Two mirrored halves, joined back to back on a vertical mid-plane, form the body of a hand-operated push/pull clamp; this is one half, 30,000 a year, held to a fixture by two M6 bolts within 32 mm of that plane. From the handle pivot, 16 mm above the mounting face, it carries a 5.88 mm pivot bush; a steel guide tube (18 mm outside, 12 mm bore) 51 to 70 mm ahead, axis 1 mm up; the tail of the plunger behind that tube; a stop for link eyes of 5 mm radius centred 14 mm ahead and 0.5 mm down; a round stop of 5.5 mm radius about the pivot; and a wave washer, 10 mm across and 0.6 mm high, against a side plate 3 mm from the mid-plane. The work loads the pivot with 750 N fore or aft, and a lever toe presses with up to 0.8 kN on an end face 3 mm behind the pivot and 9.5 mm below it, amid coolant mist.

Everything lies in one upright plane except the bolts, so an angle does the job: a web for the pivot and stops, a flange for the bolts. I press it from 3 mm S355 strip in a progressive die and zinc plate it.

- Ahead of the link stop the web is blanked 11.5 mm high, two thicknesses past the bend, so that it forms well.
- Its top is then milled to 10.95 mm, 0.05 mm under the bore, to bear the plunger's tail.
- A land at 10.5 mm stops the link eyes.
- The tube is welded to the edge of a milled saddle of 8 mm radius.
- The lug is milled to 2.4 mm thick, which leaves the washer its 0.6 mm. Bush pressure is 750 / (5.88 x 2.4) = 53 MPa.
- A 5.4 mm radius spreads the load at the lug's foot.
- Two 6.6 mm holes sit 20 mm out, 32 and 65 mm ahead of the pivot.

The part in CadQuery (millimetres):

```python
"""Base near. The origin lies on the mounting face, 16 mm straight below the handle pivot; ahead is -X, and the mid-plane is Y = 0."""

from math import radians, sin, sqrt
import cadquery as cq

AXIS_H = 17
DROP, DIP = 1, 2  # the handle pivot lies 1 under the tube's axis and the link eyes' centre dips 2 degrees from the pivot, so that centre stands 0.8 past dead centre
CRANK = 14
PIVOT_D, EYE_R = 6, 5
STRIP, BEND_R, CORNER_R = 3, 2.5, 1.5
BASE_FRONT, BASE_REAR, BASE_W = -74, 3, 55
CUT_L, CUT_W, CUT_BACK = 36, 16, 4  # cut rear corners
BOLT_D, BOLT_FIRST, BOLT_PITCH = 6.6, 9, 33  # ISO 273 clearance for M6
BOLT_ROWS = 40
LUG_R, LUG_ROOT_R = 5.5, 5.4
LAND_FRONT, LAND_RAMP = -18, 3  # the spine steps down to the push stop
SLIDE_GAP = 0.05  # the spine's milled top lies so far under the bore, and bears the plunger's tail
SADDLE_R = 8  # the barrel lies on the two edges of this milled saddle
CHEEK_DEPTH, CHEEK_R = 1, 5  # the lug's faces are milled to below the land, for wave washers and side plates
BARREL_D = 18
BARREL_L = 19
BARREL_FRONT = -70
BORE = 12
LEVER_T = 6
BUSH_L = LEVER_T
WASHER_FITTED = 0.6
PIVOT_H = AXIS_H - DROP
LAND_H = PIVOT_H - CRANK * sin(radians(DIP)) - EYE_R  # the links' rear eyes land on it
BEND_END = STRIP + BEND_R
WEB_H = BEND_END + 2 * STRIP  # as blanked and bent
SLIDE_H = AXIS_H - BORE / 2 - SLIDE_GAP
SADDLE_H = AXIS_H - sqrt(BARREL_D ** 2 / 4 - STRIP ** 2) + sqrt(SADDLE_R ** 2 - STRIP ** 2)  # its axis
BARREL_REAR = BARREL_FRONT + BARREL_L
LUG_W = BUSH_L - 2 * WASHER_FITTED
BOLTS = [(BASE_FRONT + BOLT_FIRST + i * BOLT_PITCH, -BOLT_ROWS / 2) for i in range(2)]

flange = (
    cq.Workplane("XY")
    .polyline([(BASE_FRONT, -BEND_END), (BASE_FRONT, -BASE_W / 2), (BASE_REAR - CUT_L, -BASE_W / 2),
               (BASE_REAR - CUT_BACK, CUT_W - BASE_W / 2), (BASE_REAR, -BEND_END)])
    .close()
    .extrude(STRIP)
    .edges("|Z")
    .edges(cq.selectors.BoxSelector((BASE_FRONT - 1, -BASE_W, 0), (BASE_REAR, -BEND_END - 1, STRIP)))
    .fillet(CORNER_R)
)

bend = (
    cq.Workplane("YZ", origin=(BASE_FRONT, -BEND_END, BEND_END))
    .circle(BEND_END)
    .circle(BEND_R)
    .extrude(BASE_REAR - BASE_FRONT)
    .intersect(
        cq.Workplane("XY", origin=(BASE_FRONT, -BEND_END, 0))
        .box(BASE_REAR - BASE_FRONT, BEND_END, BEND_END, centered=False)
    )
)

# Spine, land and rear lug, as blanked.
root_x = BASE_REAR + LUG_ROOT_R  # centre of the lug's rear root fillet
root_drop = sqrt((LUG_R + LUG_ROOT_R) ** 2 - root_x ** 2)  # below the pivot
root_share = LUG_R / (LUG_R + LUG_ROOT_R)
web = (
    cq.Workplane("XZ")
    .moveTo(BASE_FRONT, BEND_END)
    .lineTo(BASE_FRONT, WEB_H)
    .lineTo(LAND_FRONT - LAND_RAMP, WEB_H)
    .lineTo(LAND_FRONT, LAND_H)
    .lineTo(-LUG_R - LUG_ROOT_R, LAND_H)
    .tangentArcPoint((-LUG_R, LAND_H + LUG_ROOT_R), relative=False)
    .lineTo(-LUG_R, PIVOT_H)
    .threePointArc((0, PIVOT_H + LUG_R), (root_x * root_share, PIVOT_H - root_drop * root_share))
    .tangentArcPoint((BASE_REAR, PIVOT_H - root_drop), relative=False)
    .lineTo(BASE_REAR, BEND_END)
    .close()
    .moveTo(0, PIVOT_H)
    .circle(PIVOT_D / 2)
    .extrude(STRIP)
    .edges("|Y")
    .edges(cq.selectors.BoxSelector((BASE_FRONT - 1, -STRIP, BEND_END + 1), (LAND_FRONT + 1, 0, AXIS_H)))
    .fillet(CORNER_R)
)

bolt_holes = cq.Workplane("XY").pushPoints(BOLTS).circle(BOLT_D / 2).extrude(STRIP)

slideway = (
    cq.Workplane("XY", origin=(BASE_FRONT, -BASE_W / 2, SLIDE_H))
    .box(LAND_FRONT - BASE_FRONT, BASE_W, AXIS_H, centered=False)
)

saddle = (
    cq.Workplane("XY", origin=(0, 0, SADDLE_H))
    .moveTo(BASE_FRONT, 0)
    .lineTo(BASE_FRONT, SADDLE_R)
    .lineTo(BARREL_REAR, SADDLE_R)
    .tangentArcPoint((BARREL_REAR + SADDLE_R, 0), relative=False)
    .close()
    .revolve(360, (0, 0, 0), (1, 0, 0))
)

# the lug's face
cheek = (
    cq.Workplane("XY", origin=(0, -LUG_W / 2 - CHEEK_R, LAND_H - CHEEK_DEPTH))
    .slot2D(-2 * LAND_FRONT + 2 * CHEEK_R, 2 * CHEEK_R)
    .extrude(AXIS_H)
)

result = flange.union(bend).union(web).cut(bolt_holes).cut(slideway).cut(saddle).cut(cheek)
```
